- This is the fixed half of the main boom pivot on a glass lifter, at the top of its mast.
- Datum: the pivot axis, at the machine's middle plane.
- Mast: two 15 mm plates, outer faces 60 mm each side of the middle.
- Boom: a fork with inner faces 140 mm apart straddles the mast.
- Pin: 40 mm, turning in two bronze bushes, 48 mm outside and 15 mm long. Each has a flange 58 mm across and 2.8 mm thick.
- Allow 1.5 mm of shims and 0.5 mm of play on each side.
- Grease comes out of the pin 29 mm left of the middle and must reach both bushes.
- Load: up to 80 kN across the axis, with slow swings over 80°. Outdoors, wet and dusty.
- Quantity: 150 a year.

Both bushes must share one true axis although the mast is welded. I therefore use one tube through both plates, turned from S355 hollow bar, welded in, and bored to its final 48 mm afterwards.

The length follows from the fork: 140 less two each of 2.8 mm flange, 1.5 mm shim and 0.5 mm play leaves 130.4 mm. The tube thus stands 5.2 mm proud of each mast plate, which leaves an edge for the weld.

The outside is 66 mm, so the wall is 9 mm and the end face backs the whole 58 mm flange. Each bush lies from 50.2 to 65.2 mm off the middle and overlaps the plate, so its 40 kN passes almost straight into the mast.

Between the bushes, 100 mm of bore stay open round the pin as a grease chamber. Half-millimetre chamfers lead the bushes in.

The model, in OpenSCAD:

```openscad
// Mast boss. Z runs along the pivot axis to the machine's right; z = 0 is the tube's left end, 65.2 mm left of the middle plane.

$fn = 96;

LEAD_IN = 0.5;
OUTER = [120, 160];
DOUBLER_T = 10;
HEEL_X = OUTER[0] / 2 + DOUBLER_T;
BOSS_D = 66;
BUSH = [40, 48, 15];
BUSH_FLANGE = [58, 2.8];
END_PLAY = 0.5;
FORK_SHIM = 1.5;

MAST_BOSS_X = HEEL_X - FORK_SHIM - BUSH_FLANGE[1] - END_PLAY;

module sleeve_profile(bore, d, length, c = LEAD_IN) {
    a = bore / 2;
    b = d / 2;
    polygon([
        [a + c, 0], [b - c, 0], [b, c], [b, length - c],
        [b - c, length], [a + c, length], [a, length - c], [a, c]
    ]);
}

// A pivot tube, bored after welding, with a flanged bush at each end and a grease chamber between them.
module boss(length) {
    rotate_extrude()
        sleeve_profile(BUSH[1], BOSS_D, length);
}

boss(2 * MAST_BOSS_X);
```
